Front plate for a cutting machine's controls; x, y in mm from its centre. 20 a year. Gloved hands, metal dust.

- Covers a 282 x 476 console opening; M5 nuts at x ±151, y 0 and ±247.
- Keypad behind, keys 20 x 15: y 40, x -111 to 51 by 27; x 98 and 124, y -15 to 183 by 33; y -72, -99 and -126, x -74 to 34 by 27; x 84 and 112, y -99 and -126; y -166, -191 and -216, x -112 to 112 by 32.
- Touch pad 147 x 63 at (-30, -14).
- Screen 195 x 135 at (-30, 128).
- Disk slots 90 x 6 at (±62, 222).
- 22 mm stop button at (-118, -118).
- M4 screws from behind: keypad (-125, 20), (-125, -60), (125, -55), (128, -146); screen (-120 and 60, 52 and 204).

Nearly everything here is openings, so the job is one accurate flat cut. I laser cut 4 mm aluminium 5052-H32: it won't rust where gloves wear the paint off around the keys.

The plate is 322 x 516 mm and laps the console's opening by 20 mm all round, room for six 5.5 mm screw holes.

The 64 key windows are 21 x 16 mm, half a millimetre clear on each side, so keys don't bind and little dust gets past. The narrowest web between keys, in the two right-hand columns, is 5 mm wide; at 4 mm thick it takes a firm push.

Keypad and screen hang on eight M4 threads tapped in the plate. Four millimetres gives one diameter of thread, and no screw heads show among the keys. The stop button gets a 22.3 mm hole.

The model, in build123d:

```python
"""Operator panel."""

from build123d import *

CUT = Mode.SUBTRACT
CLEAR = {3: 3.4, 4: 4.5, 5: 5.5, 6: 6.6, 8: 9, 10: 11, 12: 13.5, 16: 17.5}
EDGE_BREAK = 0.3  # ground by hand on cut sheet and sawn bar that is too big to tumble


def corners(a, b, x=0, y=0):
    """Four points, a by b apart, round (x, y)."""
    return [(x + i * a / 2, y + j * b / 2) for i in (-1, 1) for j in (-1, 1)]


def row(count, pitch, middle=0):
    """Evenly spaced places about a middle."""
    return [middle + (k - (count - 1) / 2) * pitch for k in range(count)]


PANEL = (322, 516)
PANEL_T = 4
PANEL_SCREWS = [(x, y) for x in (-151, 151) for y in (-247, 0, 247)]
SCREEN, SCREEN_AT, DISK_SLOTS = (196, 136), (-30, 128), [(-62, 222), (62, 222)]
KEY_SIZE, TOUCH_PAD = (20, 15), (-104, 44, -46, 18)
KEYS = ([(x, 40) for x in row(7, 27, -30)] + [(x, y) for x in (98, 124) for y in row(7, 33, 84)] + [(x, y) for x in row(5, 27, -20) for y in (-72, -99, -126)]
        + [(x, y) for x in (84, 112) for y in (-99, -126)] + [(x, y) for x in row(8, 32) for y in (-166, -191, -216)])
KEYPAD_SCREWS, SCREEN_SCREWS = [(-125, 20), (-125, -60), (125, -55), (128, -146)], corners(180, 152, *SCREEN_AT)
PANEL_STOP_BUTTON = (-118, -118)


def span(x0, x1, y0, y1, r=0, mode=Mode.ADD):
    """A rectangle between limits, in the open sketch."""
    with Locations(((x0 + x1) / 2, (y0 + y1) / 2)):
        if r:
            RectangleRounded(abs(x1 - x0), abs(y1 - y0), r, mode=mode)
        else:
            Rectangle(abs(x1 - x0), abs(y1 - y0), mode=mode)


def holes(points, d):
    """Round holes, in the open sketch."""
    with Locations(*points):
        Circle(d / 2, mode=CUT)


def cut_edges(sheet):
    """The edges of a flat or bent sheet's two sides, without small holes and openings."""
    meet, rest, edges = {}, list(sheet.faces()), []
    for face in rest:
        for edge in face.edges():
            meet.setdefault(edge, []).append(face)
    for _ in range(2):
        side = [max(rest, key=lambda f: f.area)]
        for face in side:
            for wire in face.wires():
                for edge in wire.edges():
                    beyond = next((f for f in meet[edge] if f != face), face)
                    if face.normal_at(edge @ 0.5).dot(beyond.normal_at(edge @ 0.5)) > 0.99:
                        side += [beyond] * (beyond not in side)
                    elif wire.length > 100 or wire == face.outer_wire():
                        edges.append(edge)
        rest = [face for face in rest if face not in side]
    return edges


def deburred(edges):
    """Breaks the cut edges of a piece that is too big to tumble."""
    def finish(make):
        def finished():
            piece = make()
            with BuildPart() as part:
                add(piece)
                chamfer(edges(part.part), EDGE_BREAK)
            return part.part
        finished.as_cut = make
        return finished
    return finish


@deburred(cut_edges)
def make_operator_panel():
    with BuildPart() as part:
        with BuildSketch():
            RectangleRounded(*PANEL, 4)
            with Locations(SCREEN_AT):
                Rectangle(*SCREEN, mode=CUT)
            with Locations(*KEYS):
                Rectangle(KEY_SIZE[0] + 1, KEY_SIZE[1] + 1, mode=CUT)
            with Locations(*DISK_SLOTS):
                SlotOverall(90, 6, mode=CUT)
            span(*TOUCH_PAD, mode=CUT)
            holes([PANEL_STOP_BUTTON], 22.3)
            holes(PANEL_SCREWS, CLEAR[5])
            holes(KEYPAD_SCREWS + SCREEN_SCREWS, 4)
        extrude(amount=PANEL_T)
    return part.part


result = make_operator_panel()
```
